A lever that blocks a second closing of a breaker must follow a moving arm through 4°, its top going to the rear, pushed by 45 to 50 N mm. The lever is 3 mm thick, with a 2 mm hole 20 mm above its pivot; beside it, its bush offers a 17 mm arbor, 8 mm long and closed by a 22 mm rim, and the only fixed support is a bar whose upper front edge lies 44 mm below and 4.5 mm behind the pivot, with a plain front face that can't be drilled. It moves once in each of 10,000 operations, in indoor air at -25 to +40 °C, and the yearly quantity is 1,500.

The fixed support is far from the pivot and has no hole, so a torsion spring on the arbor gets one long leg that simply leans on the bar's front. The leg is 51 mm long and passes the bar's edge by 8 mm. The other end is bent sideways through the lever's hole.

The spring is coiled from 1 mm spring steel wire. A mean diameter of 20 mm leaves 1 mm all round the arbor, and the 19 mm bore can't pass the 22 mm rim. Just over three turns at 1.5 mm pitch are 5.7 mm long, within the arbor's 8 mm. They are left-handed, so that the arm winds them tighter when it pushes the lever's top forward.

With its legs, the rate is 206,000 × 1⁴ / (64 × 20 × 3.48) = 46 N mm/rad. At 60° of preload the spring gives 48 N mm, and 45 N mm after the lever's 4°. The wire bends at 32 × 48 / π = 490 MPa.

The program draws the spring as fitted. It must be coiled with its long leg 60° further to the rear and a mean diameter of 21 mm, which the preload closes to 20 mm. Coiled as drawn, it would touch the bar without pushing the lever.

The part in build123d (millimetres):

```python
"""Interlock spring, drawn as fitted: wound up by its 60 degrees of preload."""

import math
from build123d import *

def polar(centre, radius, angle):
    return (centre[0] + radius * math.cos(math.radians(angle)), centre[1] + radius * math.sin(math.radians(angle)))


def heading(start, end):
    return math.degrees(math.atan2(end[1] - start[1], end[0] - start[0]))


def swung(centre, own, angle):
    """Where a point of a lever lies when the lever stands at an angle on its pivot."""
    return polar(centre, math.hypot(*own), heading(AXIS, own) + angle)


def resting_leg(pivot, radius, length, post, d):
    """The tip of a left-handed torsion spring's last leg, whose middle line touches a circle of diameter d round the post."""
    return swung(AXIS, (radius, -length), heading(pivot, post) + math.degrees(math.acos((radius + d / 2) / math.dist(pivot, post))))


AXIS = (0, 0)
CLOSING_PIVOT = (114, 183)
DAMPER_BAR = (11, 16)
TENONS = [(124, 131), (133, 131)]
INTERLOCK_WIRE = 1
INTERLOCK_COIL_R = 10
INTERLOCK_REST = (TENONS[0][0] - DAMPER_BAR[0] / 2, TENONS[0][1] + DAMPER_BAR[1] / 2)
INTERLOCK_SPRING_TIPS = [polar(AXIS, 20, 94), resting_leg(CLOSING_PIVOT, INTERLOCK_COIL_R, 51, INTERLOCK_REST, INTERLOCK_WIRE)]  # in the lever, and before the damper's bar
INTERLOCK_SPRING = (INTERLOCK_WIRE, INTERLOCK_COIL_R, -3, 1.5, INTERLOCK_SPRING_TIPS, (-5, 10))


def wire_section(path, d):
    with BuildSketch(Plane(path @ 0, z_dir=path % 0)) as section:
        Circle(d / 2)
    return section.sketch


def bent_wire(d, line):
    with BuildPart() as rod:
        sweep(wire_section(line, d), line)
    return rod.part


def torsion_line(d, radius, turns, pitch, tips, hooks):
    """Coils along x from 0, left-handed if the turns are negative. Each leg runs out to its tip, and is bent there along x to its hook."""
    hand = math.copysign(1, turns)
    first, last = (heading(AXIS, tip) + way * hand * math.degrees(math.acos(radius / math.hypot(*tip))) for tip, way in zip(tips, (1, -1)))
    height = pitch * (abs(turns) + hand * (last - first) % 360 / 360)
    with BuildLine() as path:
        coils = Helix(pitch, height, radius, lefthand=hand < 0)
        for end in (0, 1):
            knee = swung(AXIS, tips[end], -first)
            FilletPolyline(coils @ end, (*knee, end * height), (*knee, hooks[end]), radius=1.5 * d)
    return Plane((0, 0, 0), x_dir=(0, *polar(AXIS, 1, first)), z_dir=(1, 0, 0)).from_local_coords(path.wire())


sizes = INTERLOCK_SPRING

result = bent_wire(sizes[0], torsion_line(*sizes))
```
